Two push rods of a wiper linkage hang on one stud at the end of a 6 mm thick steel crank, each by a plastic socket with a 14 mm spherical seat. The stud must put the seats' centres 11 and 25 mm from the crank's face, and the inner socket is open, so that it can be pushed on over the outer ball. A rubber boot with a foot 16.3 mm in bore and 2.5 mm high has to grip the stud right against the crank. The sockets turn fully round it, greased, up to 75 times a minute. With a blade blocked, either rod may pull sideways with up to 2.3 kN. The joint to the crank must never work loose. 30,000 are needed a year.

The outer ball settles the strength, since it bends the whole stud. The neck next to the crank is 12 mm thick with a 2 mm root radius. At its foot, 20.5 mm from the outer ball's centre, 2.3 kN makes 47 Nm, or 280 MPa. Between the balls the waist is 9.5 mm and sees up to about 205 MPa. Both balls are 14 mm, so the inner socket snaps over the outer one and on to its own.

The stud is cold-headed in 23MnB4, which is ductile enough to rivet; balls and necks are then turned, and the piece is zinc-plated. A 10 mm shank goes through the crank and is riveted to a 14.5 mm head, clamping the plate against a 17.2 mm collar. That collar is 2.5 mm high and also holds the boot's foot, stretched by 0.9 mm. The outer ball ends in a flat that leaves a pocket for grease in its socket.

The model, in CadQuery:

```python
"""Crank stud."""

from math import pi, sqrt
import cadquery as cq

CRANK_RIVET = dict(d=10, head_d=14.5, head_h=2.4)
CRANK_T = 6
BALL_D, BALL_H, BALL_PITCH, BALL_FLAT = 14, 11, 14, 5.5
NECK_R, STUD_COLLAR_D, STUD_COLLAR_T = 5, 17.2, 2.5
CRANK_PIN = dict(balls=2, neck=12, root=2, grip=CRANK_T, rivet=CRANK_RIVET)


def rivet_head(rivet):
    r, high = rivet["head_d"] / 2, rivet["head_h"]
    rim, crown = (r, high / 2), (r / 3, high)
    profile = (
        cq.Sketch()
        .polygon([(0, 0), (r, 0), rim, crown, (0, high), (0, 0)])
        .vertices(cq.selectors.NearestToPointSelector((*rim, 0)))
        .fillet(0.6)
        .reset()
        .vertices(cq.selectors.NearestToPointSelector((*crown, 0)))
        .fillet(6)
        .reset()
    )
    return cq.Workplane("XZ").placeSketch(profile).revolve(360, (0, 0, 0), (0, 1, 0))


def rivet_tail(rivet):
    """The length of shank that a rivet head is formed from."""
    return rivet_head(rivet).val().Volume() / (pi * rivet["d"] ** 2 / 4)


def stud_contour(pin):
    """Points (r, z) from the collar's rim to the tip, each with the radius of the arc that leads to it (negative: hollow)."""
    r, neck, root, share = BALL_D / 2, pin["neck"] / 2, pin["root"], BALL_D / (BALL_D + 2 * NECK_R)

    def touch(drop):
        """Where a neck's arc, centred so far from a ball along the axis, runs into it."""
        return share * sqrt((r + NECK_R) ** 2 - drop ** 2), share * drop

    drop = sqrt((r + NECK_R) ** 2 - (neck + NECK_R) ** 2)
    (first_r, first_z), (next_r, next_z) = touch(drop), touch(BALL_PITCH / 2)
    last = BALL_H + (pin["balls"] - 1) * BALL_PITCH
    points = [
        (STUD_COLLAR_D / 2, STUD_COLLAR_T, 0),
        (neck + root, STUD_COLLAR_T, 0),
        (neck, STUD_COLLAR_T + root, -root),
        (neck, BALL_H - drop, 0),
        (first_r, BALL_H - first_z, -NECK_R),
    ]
    if pin["balls"] == 2:
        points += [(next_r, BALL_H + next_z, r), (next_r, last - next_z, -NECK_R)]
    return [*points, (sqrt(r * r - BALL_FLAT ** 2), last + BALL_FLAT, r)]


pin = CRANK_PIN
riveted = True

points, shank = stud_contour(pin), pin["rivet"]["d"] / 2
tail = -pin["grip"] - (0 if riveted else rivet_tail(pin["rivet"]))

profile = cq.Workplane("XZ").polyline([
    (0, points[-1][1]),
    (0, tail),
    (shank, tail),
    (shank, 0),
    (STUD_COLLAR_D / 2, 0),
    points[0][:2],
])
for r, z, arc in points[1:]:
    profile = profile.radiusArc((r, z), -arc) if arc else profile.lineTo(r, z)
stud = profile.close().revolve(360, (0, 0, 0), (0, 1, 0))

if riveted:
    head = rivet_head(pin["rivet"]).rotate((0, 0, 0), (1, 0, 0), 180)
    stud = stud.union(head.translate((0, 0, tail)))

result = stud
```
